A prosthetic forearm is switched on and off by a latching push switch in its side. This part is what the user presses, by feel and through a sleeve.

Heights count outward from the switch's seat, on the switch's axis.
- The switch plunger is 4 mm in diameter and knurled. Its end stands at 6.8 mm when out, and it travels 1.5 mm inward.
- The switch's rim is 12 mm across and 1 mm high; the part must never touch it.
- The seat lies in a round recess of 14.6 mm diameter. The forearm's skin is round, 53.3 mm across, and lies at 3.15 mm on the axis. A vee groove, 1 mm wide and 0.35 mm deep, runs round the forearm and crosses the recess 0.3 mm beside the axis.
- At rest, no gap of more than 1 mm may show under the part, or cloth could catch.
- It may stand at most 11 mm proud of the skin.
- It must stay on when a sleeve drags over it.
- Skin contact, sweat, 0 to 40 °C.
- 300 a year.

The knob has to grip a knurled 4 mm plunger and move 1.5 mm without touching the switch's rim. I turn it from acetal bar: it is a round piece, acetal slides if it brushes the recess, and it gives enough for a press fit.

The bore is 3.9 mm, so it grips the knurled plunger with 0.1 mm of interference. It is 5 mm deep. With the knob's base set at 2.8 mm above the seat, the plunger enters 4 mm and 1 mm stays free beyond it.

On the axis that base lies 0.35 mm below the forearm's skin. At two sides, where the skin curves away, a gap of about 0.7 mm shows, but 1.03 mm at the bottom of the groove, 0.03 mm more than allowed. So the knob must be set 0.1 mm lower, with its base at 2.7 mm: the gap at the groove is then 0.93 mm, and the plunger enters 4.1 mm. Pressed in, the knob then stops 0.2 mm above the rim, instead of 0.3 mm.

The outside is 14 mm at the base, 0.3 mm clear of the recess all round, and tapers slightly toward the top. At 9.5 mm long it stands about 9 mm proud, easy to find through a sleeve. The outer edge is rounded to 1.6 mm for the finger.

The model, in build123d:

```python
"""Switch knob. z = 0 is the knob's base, not the switch's seat, and z runs outward."""

import math
from build123d import *

KNOB_D = 14
KNOB_L = 9.5
KNOB_EDGE = 1.6
KNOB_BORE = 3.9
KNOB_BORE_L = 5


def outline(*corners):
    """A face through corners (u, v) or (u, v, radius)."""
    points, ends = [Vector(c[:2]) for c in corners], []
    for k, p in enumerate(points):
        a, b = (points[k - 1] - p).normalized(), (points[(k + 1) % len(points)] - p).normalized()
        r, half = sum(corners[k][2:]), math.radians(a.get_angle(b)) / 2
        reach = r / math.tan(half)
        ends.append((p + a * reach, p + (a + b).normalized() * (r / math.sin(half) - r), p + b * reach) if r else (p,))
    return chained(ends)


def chained(ends):
    edges = [Edge.make_three_point_arc(*e) for e in ends if len(e) == 3]
    edges += [Edge.make_line(a[-1], b[0]) for a, b in zip(ends, ends[1:] + ends[:1]) if (a[-1] - b[0]).length > 1e-6]
    face = Face(Wire(edges))
    return face if face.normal_at().Z > 0 else -face


def lathe(*corners, mode=Mode.ADD):
    """Revolves a half section (r, z) about z."""
    revolve(Plane.XZ * outline(*corners), Axis.Z, mode=mode)


KNOB_SECTION = [(KNOB_BORE / 2, 0), (KNOB_D / 2, 0), (KNOB_D / 2 - 0.3, KNOB_L, KNOB_EDGE), (0, KNOB_L), (0, KNOB_BORE_L), (KNOB_BORE / 2, KNOB_BORE_L)]
corners = KNOB_SECTION

with BuildPart() as part:
    lathe(*corners)

result = part.part
```
